A tailless 4 kg drone needs 1,500 left wings a year, each carrying 55 N of lift centred 315 mm from its root, in dry weather at up to 90 km/h. With x left from the centreline, y aft from the nose and z up from the root chord, it meets the body at x = 205 with a chord from y = 251 to 696, a 3 mm root rib, tube sleeves of 12 x 125 and 14 x 330 mm at y = 357 and 487 (z = 7), and an M4 bolt from above at (247, 431). It also carries an elevon hinged from (510, 678) to (1004, 808), a 30 x 13 x 28 mm servo with its arm 135 mm along and its shaft 80 mm ahead of that hinge, an 8 mm stiffener tube from (420, 514) to (985, 700), and a winglet leaning 8.5° inward, located by two 3 mm dowels at y = 745 and 790. At the root, a 60 x 44 x 3 mm plywood lock plate round the bolt (z = 6 to 9) lies on the body's 30 x 6 mm tongue, and the servo lead ends in a 12 x 7 x 14 mm plug at y = 522. Two 6 mm plywood link ribs at x = 430 and 532 join the main sleeve to the stiffener, and a glued foam cover closes the wing under the sleeves.

The wing must be light and hold many inserts in line, so I mould it in EPO bead foam and leave the bending to the tubes. An aluminium tool that opens vertically sets the rules: the sleeve grooves, servo pocket, stiffener groove and lead groove all open downward with 2° draft, so no slides are needed. Only the bolt's well and the shallow hinge-tape land open upward.

The root is 47 mm thick at a third of its chord, which leaves about 8 mm of foam over the main sleeve. The leading edge sweeps 27.6° and the chord falls to 188 mm at x = 1025. There the tip curls up on a 28 mm radius and stops at 55°. A winglet moulded on, leaning inward past vertical, would lock in the tool. The dowel holes run along the curl, 35° off the tool's opening, so they are drilled afterwards.

The model, in FreeCAD:

```python
"""Left wing."""

import math
import FreeCAD as App
import Part
from FreeCAD import Vector

DRAFT = 2  # degrees, in the foam tools
GLUE = 0.05  # bond line round tubes and plates
PLY = 3
THICK_PLY = 6
ROOT_X, ROOT_LE, ROOT_TE, ROOT_TOP, ROOT_BOTTOM, EDGE, REFLEX = 205, 251, 696, 28, 19, 1.5, 1.35
RIB_END = 541
MEMBER_YS = (274, 487)
SWEEP, DIHEDRAL = 27.6, 1
ELEVON_IN, ELEVON_OUT, ELEVON_GAP = 510, 1004, 2.5
TIP_X, CURL_R, CURL_SWEEP, SEAM = 1025, 28, 40, 55  # the tip curls up; the winglet's seam lies SEAM degrees round the curl
WING_TE = [(ROOT_X, ROOT_TE), (280, 698), (355, 705), (430, 717), (ELEVON_IN, 735), (ELEVON_OUT, 862)]
WING_TOP = [(ROOT_X, ROOT_TOP), (ELEVON_IN, 19.5), (TIP_X, 9.5)]
WING_BOTTOM = [(ROOT_X, ROOT_BOTTOM), (ELEVON_IN, 13.5), (TIP_X, 6.5)]
WING_STATIONS = [ROOT_X + (TIP_X - ROOT_X) * k / 20 for k in range(21)]
DOWEL_D, DOWEL_L, DOWEL_YS = 3, 18, (745, 790)
HINGE_IN_Y, HINGE_OUT_Y, HINGE_SUNK, HINGE_GAP = 678, 808, 0.3, 0.8
TOP_TAPE_W, TOP_SLOPE = 25, 5.7  # the tape that carries the skin over the hinge lies in a flat land, which falls aft
HINGE_FACE = 3
SPAR_Z, FRONT_SPAR_Y, MAIN_SPAR_Y = 7, 357, MEMBER_YS[1]
FRONT_SLEEVE_D, MAIN_SLEEVE_D, FRONT_SLEEVE_L, WING_SLEEVE_L = 12, 14, 125, 330
STIFFENER_D, STIFFENER_ENDS = 8, ((420, 514, 4.5), (985, 700, 1.5))  # x, y, depth under the skin
LINK_XS = (430, ROOT_X + WING_SLEEVE_L - THICK_PLY / 2)
LINK_RIM = 11
LINK_TOP = 17.5
COVER = [(190, 343), (338, 343), (338, 440), (380, 472), (543, 472), (543, 502), (190, 502)]
BOLT_X = 247
BOLT_Y = 431
BOLT_WELL = 8.1
LOCK_W = 44
LOCK_OUT = 268
WING_WASHER = (12, 4.3, 1)  # ISO 7093 M4: outside, bore, thickness
ROOT_PLUG_Y = 522
ROOT_PLUG_W = 12
ROOT_PLUG_H = 7
ROOT_POCKET_OUT = 262
LEAD_GROOVE = 5
LINK_U = 135
SERVO_V = -80
SERVO_W = -10
SERVO_L = 30
SERVO_T = 13
SERVO_UP = 8
SERVO_DOWN = 20
SERVO_AXIS = 7
SERVO_EARS = 40
SERVO_EAR_T = 2
ARM_Z = 13.5
UP = Vector(0, 0, 1)


def sin(a):
    return math.sin(math.radians(a))


def cos(a):
    return math.cos(math.radians(a))


def tan(a):
    return math.tan(math.radians(a))


def between(x, table):
    """The value at x on straight lines through the table's pairs."""
    (x0, y0), (x1, y1) = next((pair for pair in zip(table, table[1:]) if x <= pair[1][0]), table[-2:])
    return y0 + (y1 - y0) * (x - x0) / (x1 - x0)


def slab(x0, x1, y0, y1, z0, z1):
    return Part.makeBox(x1 - x0, y1 - y0, z1 - z0, Vector(x0, y0, z0))


def drafted(corners, r, z0, z1, at, draft):
    """A block that narrows from z0 up to z1; its corners (anticlockwise) are given at height at and have radius r at z0."""
    corners = [Vector(x, y, 0) for x, y in corners]
    grow = (at - z0) * tan(draft)
    wires = []
    for z in (z0, z1):
        arcs = []
        for before, corner, after in zip(corners[-1:] + corners[:-1], corners, corners[1:] + corners[:1]):
            a, b = (corner - before).normalize(), (after - corner).normalize()
            m, n = a.cross(UP), b.cross(UP)  # outward
            turn = r if a.cross(b).z > 0 else -r
            centre = corner + (m + n) * ((grow - turn) / (1 + m.dot(n))) + Vector(0, 0, z)
            reach = turn - (z - z0) * tan(draft)
            arcs.append((centre + m * reach, centre + (m + n).normalize() * reach, centre + n * reach))
        edges = []
        for arc, following in zip(arcs, arcs[1:] + arcs[:1]):
            edges += [Part.Arc(*arc).toShape(), Part.LineSegment(arc[2], following[0]).toShape()]
        wires.append(Part.Wire(edges))
    return Part.makeLoft(wires, True, True)


def mound(x, y, w, h, r, z0, z1, at, draft=DRAFT):
    """A rounded block that narrows from z0 up to z1, and measures w by h at height at."""
    corners = [(x - w / 2, y - h / 2), (x + w / 2, y - h / 2), (x + w / 2, y + h / 2), (x - w / 2, y + h / 2)]
    return drafted(corners, r + (at - z0) * tan(draft), z0, z1, at, draft)


def peg(x, y, d, z0, z1, at=None, draft=DRAFT):
    """A cone that narrows from z0 to z1 and is d across at height at (or z0)."""
    r = d / 2 + abs((z0 if at is None else at) - z0) * tan(draft)
    return Part.makeCone(r, r - abs(z1 - z0) * tan(draft), abs(z1 - z0), Vector(x, y, z0), Vector(0, 0, z1 - z0))


def groove(a, b, w, deep):
    """A round-ended slot of width w for a tube or lead from a to b, open downward."""
    way, r = b - a, w / 2
    side = UP.cross(way).normalize()
    up = way.cross(side).normalize()
    right, crown, left, low_left, low_right = [a + side * u + up * v for u, v in (
        (r * cos(DRAFT), r * sin(DRAFT)), (0, r), (-r * cos(DRAFT), r * sin(DRAFT)),
        (-r / cos(DRAFT) - deep * tan(DRAFT), -deep), (r / cos(DRAFT) + deep * tan(DRAFT), -deep))]
    outline = Part.Wire([Part.Arc(right, crown, left).toShape(),
                         Part.LineSegment(left, low_left).toShape(),
                         Part.LineSegment(low_left, low_right).toShape(),
                         Part.LineSegment(low_right, right).toShape()])
    return Part.Face(outline).extrude(way)


def height(s, third, edge, reflex):
    """An aerofoil's height at the share s of its chord."""
    return math.sqrt(s) * (edge + (third * math.sqrt(3) - edge) * (1.5 * (1 - s)) ** reflex)


def aerofoil(x, z, roll, le, te, top, bottom):
    """A fore-and-aft section whose chord lies at x, z, rolled up by roll degrees."""
    up = Vector(-sin(roll), 0, cos(roll))
    shares = [(k / 10) ** 2 for k in range(11)]
    rises = [(s, height(s, top, EDGE, REFLEX)) for s in shares[::-1]] + [(s, -height(s, bottom, EDGE, 1)) for s in shares[1:]]
    points = [Vector(x, le + s * (te - le), z) + up * h for s, h in rises]
    skin = Part.BSplineCurve()
    skin.interpolate(Points=points, Parameters=[float(k) for k in range(len(points))])
    return Part.Wire([skin.toShape(), Part.LineSegment(points[-1], points[0]).toShape()])


def chord_z(x):
    return (x - ROOT_X) * tan(DIHEDRAL)


def wing_row(x):
    """Leading edge, trailing edge, height and depth at x, measured on round the tip's curl."""
    le = ROOT_LE + (min(x, TIP_X) - ROOT_X) * tan(SWEEP) + max(x - TIP_X, 0) * tan(CURL_SWEEP)
    return le, between(x, WING_TE), between(x, WING_TOP), between(x, WING_BOTTOM)


def wing_faces(x, y):
    """The heights of the wing's top and underside at x, y."""
    le, te, top, bottom = wing_row(x)
    s = (y - le) / (te - le)
    return chord_z(x) + height(s, top, EDGE, REFLEX), chord_z(x) - height(s, bottom, EDGE, 1)


def curl(roll):
    return TIP_X + CURL_R * sin(roll), chord_z(TIP_X) + CURL_R * (1 - cos(roll))


def curl_section(roll):
    return aerofoil(*curl(roll), roll, *wing_row(TIP_X + CURL_R * math.radians(roll)))


def wing_skin():
    panel = Part.makeLoft([aerofoil(x, chord_z(x), 0, *wing_row(x)) for x in WING_STATIONS], True, False, False, 8)
    return panel.fuse(Part.makeLoft([curl_section(SEAM * k / 4) for k in range(5)], True, False, False, 8))


SEAM_WAY = Vector(cos(SEAM), 0, sin(SEAM))
DOWELS = [Vector(curl(SEAM)[0] - 2.5 * sin(SEAM), y, curl(SEAM)[1] + 2.5 * cos(SEAM)) for y in DOWEL_YS]


def rib_rebate():
    return slab(ROOT_X - PLY, ROOT_X + PLY, ROOT_LE - 20, RIB_END, -40, 50)


HINGE_IN, HINGE_OUT = [Vector(x, y, wing_faces(x, y)[0] - HINGE_SUNK) for x, y in ((ELEVON_IN, HINGE_IN_Y), (ELEVON_OUT, HINGE_OUT_Y))]
HINGE_WAY = (HINGE_OUT - HINGE_IN).normalize()
HINGE_AFT = UP.cross(HINGE_WAY).normalize()
HINGE = App.Placement(HINGE_IN + HINGE_WAY * LINK_U,
                      App.Rotation(HINGE_WAY, HINGE_AFT, HINGE_WAY.cross(HINGE_AFT), "XYZ"))  # level, at the linkage
WING_LIP = -HINGE_GAP / 2
STIFFENER = [Vector(x, y, wing_faces(x, y)[1] + STIFFENER_D / 2 + sunk) for x, y, sunk in STIFFENER_ENDS]
STIFFENER_WAY = (STIFFENER[1] - STIFFENER[0]).normalize()
LINKS = [STIFFENER[0] + STIFFENER_WAY * ((x - STIFFENER[0].x) / STIFFENER_WAY.x) for x in LINK_XS]  # where it passes the link ribs
SERVO_U = -ARM_Z  # the underside of its ears
LEAD_TURN = HINGE.multVec(Vector(SERVO_U - SERVO_DOWN + 4, SERVO_V + SERVO_AXIS + 12, SERVO_W))
LEAD_ROOT = Vector(ROOT_POCKET_OUT - 4, ROOT_PLUG_Y, wing_faces(ROOT_POCKET_OUT, ROOT_PLUG_Y)[1] + 5)


def along_hinge(profile):
    """A long prism of the profile (v, w), parallel to the hinge."""
    length = ELEVON_OUT - ELEVON_IN
    points = [Vector(-length, v, w) for v, w in profile]
    prism = Part.Face(Part.makePolygon(points + points[:1])).extrude(Vector(2 * length, 0, 0))
    return prism.transformed(HINGE.toMatrix())


def elevon_span(more):
    return slab(ELEVON_IN - more, ELEVON_OUT + more, 600, 950, -50, 60)


def tape_land():
    half, fall = TOP_TAPE_W / 2 + 0.1, (TOP_TAPE_W / 2 + 0.1) * tan(TOP_SLOPE)
    return along_hinge([(-half, fall), (half, -fall), (half + 0.2, 5), (-half - 0.2, 5)]).common(elevon_span(ELEVON_GAP))


def link_slot(at, low, top):
    front, rear = MAIN_SPAR_Y - LINK_RIM, at.y + LINK_RIM
    return mound(at.x, (front + rear) / 2, THICK_PLY + 2 * GLUE, rear - front + 1, 0.5, low, top, at=top, draft=0.6)


def cover_outline():
    return drafted(COVER, 6, -25, 0, 0, DRAFT)


def dowel_holes():
    return [Part.makeCylinder(DOWEL_D / 2 + GLUE, DOWEL_L + 1, at - SEAM_WAY * ((DOWEL_L + 1) / 2), SEAM_WAY) for at in DOWELS]


def wing_outside():
    """The skin with the bolt's well, the root rib's rebate and the top tape's land."""
    well = peg(BOLT_X, BOLT_Y, BOLT_WELL, 40, THICK_PLY + PLY - 1, at=THICK_PLY + PLY, draft=1)
    return wing_skin().cut([well, rib_rebate(), tape_land()])


def wing_room():
    """All that is sunk into the wing from below."""
    top, case_v = SERVO_W + SERVO_T / 2, SERVO_V + SERVO_AXIS - SERVO_L / 2
    pockets = [(SERVO_U + (SERVO_UP - SERVO_DOWN) / 2, case_v, SERVO_UP + SERVO_DOWN + 0.2, SERVO_L + 0.2, 1),  # case
               (SERVO_U + SERVO_EAR_T / 2, case_v, SERVO_EAR_T + 2, SERVO_EARS + 2, 1),  # ears
               (0, SERVO_V + 3, 14, 46, 3),  # arm and clevis
               (SERVO_U - SERVO_DOWN + 1, SERVO_V + SERVO_AXIS + 7, 15, 20, 3)]  # the lead's bend
    room = []
    for y, d, length in ((FRONT_SPAR_Y, FRONT_SLEEVE_D, FRONT_SLEEVE_L), (MAIN_SPAR_Y, MAIN_SLEEVE_D, WING_SLEEVE_L)):
        room.append(groove(Vector(ROOT_X - 10, y, SPAR_Z), Vector(ROOT_X + length, y, SPAR_Z), d + 2 * GLUE, SPAR_Z + 1))
    room.append(mound(LOCK_OUT - 36, BOLT_Y, 72 + 2 * GLUE, LOCK_W + 2 * GLUE, 3, -1, THICK_PLY + PLY, at=THICK_PLY + PLY))
    room.append(peg(BOLT_X, BOLT_Y, WING_WASHER[0] + 0.4, THICK_PLY, THICK_PLY + PLY + WING_WASHER[2] + 0.1))
    room.append(mound(ROOT_POCKET_OUT - 33, ROOT_PLUG_Y, 66, ROOT_PLUG_W + 2, 3, -25, ROOT_PLUG_H + 0.5, at=ROOT_PLUG_H))
    room += [groove(LEAD_ROOT, LEAD_TURN, LEAD_GROOVE, 14), groove(*STIFFENER, STIFFENER_D + 2 * GLUE, 14)]
    room += [link_slot(at, -20, LINK_TOP + GLUE) for at in LINKS]
    room += [mound(u, v, w, h, r, top - 25, top, at=top).transformed(HINGE.toMatrix()) for u, v, w, h, r in pockets]
    room.append(along_hinge([(WING_LIP - 25 * tan(HINGE_FACE), -25), (75, -25), (72, 12), (WING_LIP + 12 * tan(HINGE_FACE), 12)]).common(elevon_span(ELEVON_GAP / 2)))
    return cover_outline().multiFuse(room).removeSplitter()


def make_left_wing():
    return wing_outside().cut(wing_room()).cut(dowel_holes()).removeSplitter()


result = make_left_wing()
Part.show(result)
```
